Design the holder for a 50 g, 40 mm load on a classroom release stand. Datum: its axis at the carrying plate's top face; x forward, z up.

- Plate: 3 thick, with a fork 50.4 wide, open forward, round at the rear.
- Uprights: inner faces at y = ±17.5; square rear edges at x = -41.5, z = -6.5 to -3. Hold on here; release by hand.
- Servo, shaft down: body 22.8 x 12.2, centred at (-9.4, 30.6), long side turned 17° anticlockwise from x. Its ears' upper faces are at z = -27.2, with holes 27.8 apart for 2 x 8 tapping screws.
- Floor: a separate disc, 50 x 3, top at z = -40.7. It pivots at (-4.3, 32.2) and opens forward.

A load dropped in hits the disc with 11 N; spare the servo's shaft. A hand presses down with 30 N. 200 a year, up to 35 °C.

So many features on one body, at 200 a year, point to a filament print; PLA is stiff enough and safe at 35 °C. It prints flange down, so the latches bend along the layers. The servo blocks, latches and ledge need supports.

The bore is 45 mm, with a 2.5 mm wall and 43 mm of height, ending 0.7 mm above the disc. A 54 mm flange sits on the fork, and two ridges with 45° flanks keep the cup from lifting.

Two latches, 1.8 x 5 mm and about 23 mm long, hook 1.3 mm behind the uprights. Drawing them in strains the PLA 0.7%, and a tongue between them stops a harder pinch.

The servo slides in sideways and hangs by its ears from two 6 mm thick blocks.

A ledge 12 mm long lies 0.3 mm under the disc's rear edge. The disc sags onto it under a knock, which takes load off the shaft.

The model, in FreeCAD:

```python
"""Cup. Origin at the centre of the lower edge, 40 mm below the plate's top face; the servo's seat lies toward +y.
To stand in the fork, the part is turned 17 degrees anticlockwise about z."""

import math
import FreeCAD as App
import Part
from FreeCAD import Vector

PLY = 3  # set to each batch of sheet as measured
SLOT_PLAY = 0.3  # of the latches between the uprights, both sides together
UPRIGHT_GAP = 35
TAB_REAR = -4.5
CUP_X = 37
CUP_D, CUP_BORE, CUP_HEIGHT = 50, 45, 43
FLANGE_D, FLANGE_T = 54, 3
EDGE_BREAK = 0.4
KEEPER_OUT, KEEPER_ARC, KEEPER_ANGLES = 1.4, 14, (100, 260)  # a ridge under each arm of the fork keeps the cup down
LATCH_T, LATCH_HEIGHT = 1.8, 5
LATCH_GAP, LATCH_PLAY = 0.4, 0.3  # under the top plate, and behind the upright
LATCH_TRAVEL = 1.8  # a tongue between the latches guards their tips, and stops them here before a pinch breaks them
LATCH_TIP, LATCH_TIP_IN = 8, 5  # the tips' length; they turn in, and square the cup as they enter between the uprights
TONGUE_RELIEF = 2.2  # the tongue's end narrows this much more than the tips, which swing further than the barbs
BARB, BARB_HEIGHT, BARB_LAND = 1.3, 2.4, 1  # the barb's reach over the upright's edge, its height and its flat
SERVO_TURN = 17  # on the stand, the servo's seat is turned this far from +y toward the rear; here the latches and keepers are turned back instead
SERVO_OUT = 32  # from the cup's centre to the servo's middle plane
SEAT_LENGTH, SEAT_T, SEAT_PLAY = 34, 6, 0.25
SHUTTER_T, SHUTTER_GAP = 3, 0.7
POCKET_LEAD = 0.3
REST_LENGTH, REST_T, REST_LEAD = 12, 2.2, 0.6
REST_GAP, REST_PLAY = 0.3, 0.4  # under the disc, and beside it
SERVO_LENGTH, SERVO_WIDTH = 22.8, 12.2
SERVO_UP = 6.8
EAR_PITCH = 27.8
COLLAR_HEIGHT = 4
SPLINE_HEIGHT = 3
COLLAR_TOP = SERVO_UP + COLLAR_HEIGHT
SPLINE_TOP = COLLAR_TOP + SPLINE_HEIGHT
HORN_FACE = SPLINE_TOP + 1.2
HORN_T = 1.5
SERVO_PILOT = 1.6
SEAT_Z = HORN_FACE - HORN_T - SHUTTER_GAP  # above the cup's lower edge

ORIGIN, Y_AXIS, Z_AXIS = Vector(0, 0, 0), Vector(0, 1, 0), Vector(0, 0, 1)


def level_face(points, z):
    """A level face at height z, from its corners' x and y."""
    return Part.Face(Part.makePolygon([Vector(x, y, z) for x, y in points + points[:1]]))


def upright_face(points):
    """A face in the XZ plane, from its corners' x and z."""
    return Part.Face(Part.makePolygon([Vector(x, 0, z) for x, z in points + points[:1]]))


under = CUP_HEIGHT - FLANGE_T
latch_z = under - PLY - LATCH_GAP
catch, face, crest = TAB_REAR - LATCH_PLAY - CUP_X, (UPRIGHT_GAP - SLOT_PLAY) / 2, UPRIGHT_GAP / 2 + BARB
knee, stop = catch - BARB_LAND, face - LATCH_T - LATCH_TRAVEL
tip = Vector(knee - LATCH_TIP, face - LATCH_TIP_IN, 0)
inward = Vector(LATCH_TIP_IN, -LATCH_TIP, 0).normalize() * LATCH_T
tip_in = tip + inward
rest_top, rest_side = -SHUTTER_GAP - SHUTTER_T - REST_GAP, -CUP_D / 2 - REST_PLAY

wall = upright_face([
    (0, 0), (CUP_D / 2 - EDGE_BREAK, 0), (CUP_D / 2, EDGE_BREAK), (CUP_D / 2, under), (FLANGE_D / 2, under),
    (FLANGE_D / 2, CUP_HEIGHT - EDGE_BREAK), (FLANGE_D / 2 - EDGE_BREAK, CUP_HEIGHT), (0, CUP_HEIGHT),
])
cup = wall.revolve(ORIGIN, Z_AXIS, 360)

# the seat: a block above each of the servo's ears
seat_side, seat_end = SEAT_LENGTH / 2, SERVO_OUT + SERVO_WIDTH / 2
servo_side, servo_in = SERVO_LENGTH / 2 + SEAT_PLAY, SERVO_OUT - SERVO_WIDTH / 2 - SEAT_PLAY
half_seat = [
    (seat_side, 0), (seat_side, seat_end - EDGE_BREAK), (seat_side - EDGE_BREAK, seat_end),
    (servo_side + EDGE_BREAK, seat_end), (servo_side, seat_end - EDGE_BREAK), (servo_side, servo_in),
]
seat = level_face(half_seat + [(-x, y) for x, y in half_seat[::-1]], SEAT_Z).extrude(Vector(0, 0, SEAT_T))
pilots = []
for side in (-1, 1):
    base = Vector(side * EAR_PITCH / 2, SERVO_OUT, SEAT_Z)
    pilots.append(Part.makeCylinder(SERVO_PILOT / 2, SEAT_T, base))
    pilots.append(Part.makeCone(SERVO_PILOT / 2 + POCKET_LEAD, SERVO_PILOT / 2, POCKET_LEAD, base))
seat = seat.cut(pilots)

# the latches, the tongue between them, and their barbs
latch = level_face([
    (0, face), (knee, face), (tip.x, tip.y), (tip_in.x, tip_in.y),
    (knee + LATCH_T / 3, face - LATCH_T), (0, face - LATCH_T),
], latch_z).extrude(Vector(0, 0, -LATCH_HEIGHT))
tongue = [(0, stop), (knee, stop), (tip.x, stop - LATCH_TIP_IN - TONGUE_RELIEF)]
tongue = level_face(tongue + [(x, -y) for x, y in tongue[::-1]], latch_z).extrude(Vector(0, 0, -LATCH_HEIGHT))
barb = level_face([
    (catch, face - LATCH_T / 2), (catch, crest), (knee, crest), (tip.x, tip.y),
], latch_z).extrude(Vector(0, 0, -BARB_HEIGHT))
latches = [latch, latch.mirror(ORIGIN, Y_AXIS), tongue, barb, barb.mirror(ORIGIN, Y_AXIS)]
for shape in latches:
    shape.rotate(ORIGIN, Z_AXIS, -SERVO_TURN)

# the keepers, with flanks of 45 degrees that print without support
keepers = []
keeper_z = under - PLY - KEEPER_OUT
for angle in KEEPER_ANGLES:
    ridge = upright_face([
        (CUP_D / 2 + KEEPER_OUT, keeper_z),
        (CUP_D / 2 - KEEPER_OUT, keeper_z + 2 * KEEPER_OUT),
        (CUP_D / 2 - KEEPER_OUT, keeper_z - 2 * KEEPER_OUT),
    ])
    ridge.rotate(ORIGIN, Z_AXIS, angle - KEEPER_ARC / 2 - SERVO_TURN)
    keepers.append(ridge.revolve(ORIGIN, Z_AXIS, KEEPER_ARC))

# the rest: a channel that the disc closes into, on a web of 45 degrees
outside, inside = rest_side - REST_T, -math.sqrt((CUP_BORE / 2 - REST_LEAD) ** 2 - REST_LENGTH ** 2)
rest = upright_face([
    (inside, 0), (inside, REST_T + inside - outside), (outside, REST_T), (outside, rest_top - REST_T),
    (inside, rest_top - REST_T), (inside, rest_top), (rest_side, rest_top), (rest_side, 0),
]).extrude(Vector(0, REST_LENGTH, 0))

cup = cup.multiFuse([seat] + latches + keepers + [rest]).removeSplitter()

# the bore, through all of these, with a lead-in on the rest
bore = CUP_BORE / 2
cup = cup.cut(upright_face([
    (0, rest_top - REST_T), (bore, rest_top - REST_T), (bore, rest_top - REST_LEAD), (bore + REST_LEAD, rest_top),
    (bore + EDGE_BREAK, 0), (bore, EDGE_BREAK), (bore, CUP_HEIGHT - EDGE_BREAK), (bore + EDGE_BREAK, CUP_HEIGHT), (0, CUP_HEIGHT),
]).revolve(ORIGIN, Z_AXIS, 360))

result = cup.removeSplitter()
Part.show(result)
```
